- Job: one of two half-shells that a hand pinches shut over a jack's wire cap. It also takes the cable's tug through a 3.6 mm tie.
- Datum: hinge axis and mid-plane.
- Hinge: sockets of 3.2 mm, 0.85 mm deep, in body faces 7.65 mm either side of the mid-plane. Swing 90 degrees.
- Stops: shut, the wing meets a rib on each of those faces, 0.7 mm high and 4.4 mm wide at its rear, centred on the meeting plane and 1.3 mm ahead of the hinge. Open, it meets the body's side, 1.4 mm outward of the hinge.
- Cap: its back lies 16.5 mm behind the hinge when shut, with two sloping cams 3.8 to 7.6 mm either side of the mid-plane. It pushes back with 120 N.
- Opposite wing: meets this one 7.7 mm inward of the hinge, with a lip 0.5 mm long. Its two latch arms, 2.1 mm thick, lie against this wing's rear face, 19.7 mm behind the hinge, and come within 4.9 mm of the mid-plane. They have windows about 1.5 mm wide at ±6.35 mm, whose catching edges lie 6.25 mm past the meeting plane.
- Cable: up to 7.5 mm, centred on the meeting plane.
- A fixed pad on the body, 9.4 mm wide, reaches 2.7 mm outward and 3.9 mm behind the hinge.
- Next port: 21 mm pitch. 500,000 a year, V-0.

The cap's 120 N and the hand's pinch together put 70 N on each of the two pins. A 3.0 mm pin engaged for 0.75 mm sees 31 MPa of bearing pressure, which PC-ABS V0 carries. The cheeks thicken toward the hinge and leave about 1.25 mm behind each pin.

Two rounded bosses inside the rear wall ride the cap's cams. They are cored from outside, to keep the walls even. Outside that wall stand two ramps, 1.2 mm wide and 0.6 mm high, for the arms to drop behind. Their back faces lie 6.1 mm past the meeting plane, so each arm has 0.15 mm to fall in.

For the tie, a curved tongue runs 6.8 mm rearward with a 0.9 mm wall. A flange at its end leaves a 5.2 mm seat. The opposite wing's latch arms take part of it: a tie about 1 mm thick, bent round the tongue's 4.7 mm radius, reaches past their inner edges, so it must lie between arms and flange. There 3.9 mm is free for the 3.6 mm tie; a tongue of 6.2 mm would leave only 3.3 mm.

The inner skin stops 0.65 mm short of the meeting plane and forms a rebate for the lip. A window clears the body's pad. All this draws from a two-plate mould. At 18.2 mm wide, the shell clears the next port.

The part in FreeCAD (millimetres):

```python
"""Left wing."""

import FreeCAD as App
import Part
from FreeCAD import Vector
from math import radians, sin, tan

DRAFT = 0.5
SLOPE = tan(radians(DRAFT))
WALL, PLAY, GAP, LAND = 1.05, 0.05, 0.1, 0.5
SNAP_PLAY = 0.15  # behind each catch and at faces that could meet first, so that it drops in at either end of the moulding tolerance
FACE_R = 0.4
BODY_X = 9.1
BODY_H = 15.3
RIB_END = 13.7
PIVOT_X = 7.7
PIVOT_D = 15.0
PIN_D = 3.0
PIN_H = 0.85
WING_H, CHEEK_Z, WING_L, WING_OUT, WING_R = 18.2, 8.0, 19.7, 4.3, 2.0
CHEEK_DRAFT, PIN_END = 1.5, BODY_H / 2 - PIN_H + GAP  # the cheeks thicken toward the outer wall
NECK_OUT, NECK_END, NECK_RUN, NECK_R = 3.25, 6.0, 1.2, 1.5
EAR_L, EAR_FOOT, EAR_BACK, EAR_R = 2.7, 1.6, 0.5, 1.2
LEFT_WINDOW = 4.4
WINDOW_H = 9.7
BOSS_X, BOSS_NOSE, BOSS_KNEE, BOSS_R, BOSS_GAP, BOSS_EDGE = 16.5, 18.1, 3.0, 7.0, 8.2, 0.4
CABLE_R, LIP_L, LIP_T = 3.8, 0.5, 0.45
REBATE_LEAD = 0.25  # the rear lip finds its rebate whichever wing shuts first
SADDLE_L, SADDLE_START, FLANGE_L, FLANGE_R, FLANGE_EDGE = 6.8, 1.7, 0.8, 5.15, 0.3  # the tie lies between the opposite wing's latch arms and the flange
SADDLE_T = 0.9  # the least wall for a face of this size
NUB_Z, NUB_W, NUB_H, NUB_AT, NUB_L, NUB_ROOM = 6.35, 1.2, 0.6, 6.1, 1.8, 0.3
MATE, WING_FRONT, WING_BACK = -PIVOT_X, RIB_END - PIVOT_D, WING_L - WALL


def outline(*corners):
    """A polygon, its corners counterclockwise; a third number rounds that corner."""
    points = [Vector(c[0], c[1], 0) for c in corners]
    bends = []
    for i, corner in enumerate(corners):
        point = points[i]
        if len(corner) == 2:
            bends.append([point])
            continue
        radius = corner[2]
        back = (points[i - 1] - point).normalize()
        ahead = (points[(i + 1) % len(points)] - point).normalize()
        half = back.getAngle(ahead) / 2
        middle = point + (back + ahead).normalize() * (radius / sin(half) - radius)
        reach = radius / tan(half)
        bends.append([point + back * reach, middle, point + ahead * reach])
    edges = []
    for i, bend in enumerate(bends):
        edges.append(Part.LineSegment(bends[i - 1][-1], bend[0]).toShape())
        if len(bend) == 3:
            edges.append(Part.Arc(*bend).toShape())
    return Part.Face(Part.Wire(edges))


def slab(face, half):
    """The face, extruded by half to either side of the middle plane."""
    return face.translated(Vector(0, 0, -half)).extrude(Vector(0, 0, 2 * half))


def prism(x0, x1, height, start, end, z=0, draft=DRAFT):
    """A rectangle from x0 to x1 at the depth start, drawn with draft to the depth end."""
    inset = abs(end - start) * tan(radians(draft))
    z0, z1 = z - height / 2, z + height / 2
    # Depth runs toward -Y, the wedge toward +Y
    (y0, a), (y1, b) = sorted([(-start, 0), (-end, inset)])
    return Part.makeWedge(x0 + a, y0, z0 + a, z0 + b, x0 + b, x1 - a, y1, z1 - a, z1 - b, x1 - b)


def wing_room():
    """The inside of a wing, open toward the mating edge and the hinge."""
    hinge, neck, wall = BODY_X - PIVOT_X, NECK_OUT - WALL, WING_OUT - WALL
    profile = outline(
        (-PIVOT_X, MATE - LIP_L),
        (WING_BACK, MATE - LIP_L),
        (WING_BACK - SLOPE * (wall - MATE + LIP_L), wall, WING_R - WALL),
        (NECK_END + NECK_RUN + LAND, wall, NECK_R),
        (NECK_END + LAND, neck, NECK_R),
        (hinge, neck, FACE_R),
        (hinge, WING_OUT),
        (-PIVOT_X, WING_OUT),
    )
    return slab(profile, WING_H).common(
        prism(-WING_L, 2 * WING_L, 2 * CHEEK_Z, LIP_L - MATE, -WING_OUT, draft=CHEEK_DRAFT)
    )


def wing_shell():
    """Cheeks with ears and pins, outer wall with its window, rear wall with two bosses. The inner skin ends at a rebate."""
    edge = MATE + LIP_L + SNAP_PLAY
    profile = outline(
        (WING_FRONT + PLAY, MATE + 3 * PLAY),
        (0, MATE),
        (WING_L, MATE),
        (WING_L - SLOPE * (WING_OUT - MATE), WING_OUT, WING_R),
        (NECK_END + NECK_RUN, WING_OUT, NECK_R),
        (NECK_END, NECK_OUT, NECK_R),
        (-EAR_BACK, NECK_OUT, EAR_R),
        (-EAR_L, 0, EAR_R),
        (WING_FRONT, -EAR_FOOT),
    )
    rebate = outline(
        (-EAR_L, MATE),
        (WING_BACK + LIP_T + GAP + REBATE_LEAD, MATE),
        (WING_BACK + LIP_T + GAP, edge),
        (-EAR_L, edge),
    )
    shell = (
        slab(profile, WING_H)
        .common(prism(-WING_L, 2 * WING_L, WING_H, -MATE, -WING_OUT))
        .cut(slab(rebate, CHEEK_Z + LIP_T + GAP))
        .cut(wing_room())
        .cut(prism(0, LEFT_WINDOW, WINDOW_H, 0, -WING_OUT, draft=0))
    )
    # Bosses that cam the wire cap home
    boss = outline(
        (WING_BACK, WING_OUT - LAND),
        (BOSS_X - PLAY, WING_OUT - LAND),
        (BOSS_X + PLAY, -BOSS_KNEE, BOSS_R),
        (BOSS_NOSE, edge, 1.5 * BOSS_EDGE),
        (WING_BACK + GAP, edge),
    )
    bosses = slab(boss, CHEEK_Z + GAP).cut(prism(0, 2 * WING_L, BOSS_GAP, LIP_L - MATE, -WING_OUT))
    rounded = []
    for e in bosses.Edges:
        c = e.CenterOfMass
        if c.x < WING_BACK - GAP and c.y < WING_OUT - WALL and abs(c.z) < BOSS_GAP / 2:
            rounded.append(e)
    bosses = bosses.makeFillet(BOSS_EDGE, rounded)
    # Hinge pins
    pin = Part.makeCone(PIN_D / 2 - GAP, PIN_D / 2, GAP, Vector(0, 0, PIN_END)).fuse(
        Part.makeCylinder(PIN_D / 2, CHEEK_Z - PIN_END - GAP, Vector(0, 0, PIN_END + GAP))
    )
    return shell.fuse(bosses).fuse(pin).fuse(pin.mirror(Vector(0, 0, 0), Vector(0, 0, 1)))


def cable_room():
    """The half round that the cable lies in, through the rear wall and the saddle."""
    low, high = Vector(BOSS_X, MATE, -CABLE_R), Vector(BOSS_X, MATE, CABLE_R)
    lip = Vector(0, -LIP_L, 0)
    arc = Part.Arc(low, Vector(BOSS_X, MATE + CABLE_R, 0), high).toShape()
    sides = Part.makePolygon([high, high + lip, low + lip, low])
    return Part.Face(Part.Wire([arc] + sides.Edges)).extrude(Vector(2 * SADDLE_L, 0, 0))


end, out = WING_L + SADDLE_L, CABLE_R + SADDLE_T

# Saddle for the cable, with a flange that keeps the tie on
saddle_profile = outline(
    (WING_L - LAND, 0),
    (end, 0),
    (end, FLANGE_R, FLANGE_EDGE),
    (end - FLANGE_L, FLANGE_R, FLANGE_EDGE),
    (end - FLANGE_L, out),
    (WING_L + FLANGE_L, out),
    (WING_L - LAND, FLANGE_R),
)
saddle = (
    saddle_profile.translated(Vector(0, MATE, 0))
    .revolve(Vector(0, MATE, 0), Vector(1, 0, 0), 360)
    .common(Part.makeBox(2 * end, 2 * out, 4 * out, Vector(0, MATE + SADDLE_START, -2 * out)))
)
wing = wing_shell().fuse(saddle).cut(cable_room())

y = MATE + NUB_AT
for z in (-NUB_Z, NUB_Z):
    # Cored from outside into the bosses
    wing = wing.cut(
        prism(BOSS_X + WALL + PLAY, WING_BACK, NUB_W + 2 * NUB_ROOM, -WING_OUT, BOSS_KNEE, z=z)
    )
    # Ramps that the latch arms drop behind
    ramp = outline(
        (WING_L - GAP, y), (WING_L - GAP, y - NUB_L), (WING_L + NUB_H, y - LAND), (WING_L + NUB_H, y)
    )
    wing = wing.fuse(slab(ramp, NUB_W / 2).translated(Vector(0, 0, z)))

result = wing.removeSplitter()
Part.show(result)
```
